On the outside of an emergency drone, a defibrillation electrode waits in its flat pouch, 136 mm wide, 96 high, 6 thick and 35 g, and this part holds it upright through flight until a helper pulls it out upward with one hand. It sits on the drone's flank, a thin ABS wall that curves outward in plan with a radius of 1007 mm and is straight in height, and which must not be pierced. It sees rain and knocks, should stand out no more than 12 mm from the wall, and is needed 80 times a year.

The pouch needs a shallow pocket that grips it low and leaves its top free. I print it in PA12 powder, since 80 a year pay for no mould and the curved back costs nothing extra.

The pocket is 136.6 mm wide, 6 deep and 40 high, so 56 mm of the pouch stand clear. Walls and floor are 1 mm. The back follows the flank's curve with 0.05 mm for glue, because the wall may not be drilled. In the middle the back would thin to 0.45 mm, too little to print well, so it is left open over 96.6 mm and the glue holds at both ends.

A notch 86.6 mm wide opens the front down to 12 mm above the pocket's floor, so that a thumb reaches the pouch. The holster stands out 7.5 mm in the middle and nearly 10 at its ends, where the flank curves away.

Two slots 10 mm wide, 40 mm to each side of the floor's middle, drain the pocket. With a closed floor, rain would stand in it up to 12 mm deep, as high as the notch, and in frost could freeze the pouch fast just when it is needed. The slots run from the front wall right back to the flank; there a gap of over 1 mm behind the pouch keeps them open.

The model, in CadQuery:

```python
"""Holster. Bonded to the outside of the drone's flank, here called the band; an electrode's pouch is a push fit in it, and draws out upward. Its y is up and its z outward."""

import math
import cadquery as cq

BAND_L = 355
BAND_FLAT = 2  # between two radii
NOSE_R, NOSE_END, SHOULDER_R, SHOULDER_END = 62, 42, 260, 79
GLUE = 0.05
ELECTRODE_T = 6
ELECTRODE_L = 136
HOLSTER_H = 40
HOLSTER_WALL = 1


def sin(degrees):
    return math.sin(math.radians(degrees))


def cos(degrees):
    return math.cos(math.radians(degrees))


def pads(w, l, z0, z1, places=((0, 0),), r=0):
    """Pads or pockets w by l with corners of radius r, from z0 to z1."""
    body = cq.Workplane("XY", origin=(0, 0, z0)).pushPoints(places).rect(w, l).extrude(z1 - z0)
    return body.edges("|Z").fillet(r) if r else body


def outward(angle):
    return cq.Vector(sin(angle), cos(angle))


NOSE_CENTRE = cq.Vector(0, BAND_L - NOSE_R)
SHOULDER_CENTRE = NOSE_CENTRE - outward(NOSE_END) * (SHOULDER_R - NOSE_R) + outward(NOSE_END + 90) * BAND_FLAT
FLANK_R = SHOULDER_R + (SHOULDER_CENTRE + outward(SHOULDER_END + 90) * BAND_FLAT).y / cos(SHOULDER_END)

length, middle = ELECTRODE_L + 0.6, [(0, HOLSTER_H / 2)]
flank = cq.Workplane("XZ").center(0, -FLANK_R).circle(FLANK_R + GLUE).extrude(60, both=True)
holster = (
    pads(length + 2 * HOLSTER_WALL, HOLSTER_H + HOLSTER_WALL, -4, ELECTRODE_T + 0.5 + HOLSTER_WALL, [(0, (HOLSTER_H - HOLSTER_WALL) / 2)])
    .cut(flank)
    .cut(pads(length, HOLSTER_H, 0.5, ELECTRODE_T + 0.5, middle))
    .cut(pads(length - 40, HOLSTER_H, -3, 0.5, middle))
    .cut(pads(length - 50, 1.4 * HOLSTER_H, 0, 10, [(0, HOLSTER_H)], 10))  # for the thumb
    .cut(pads(10, 3 * HOLSTER_WALL, -3, ELECTRODE_T + 0.5, [(i * 40, 0) for i in (1, -1)]))  # drains, open behind the pouch
)

result = holster
```
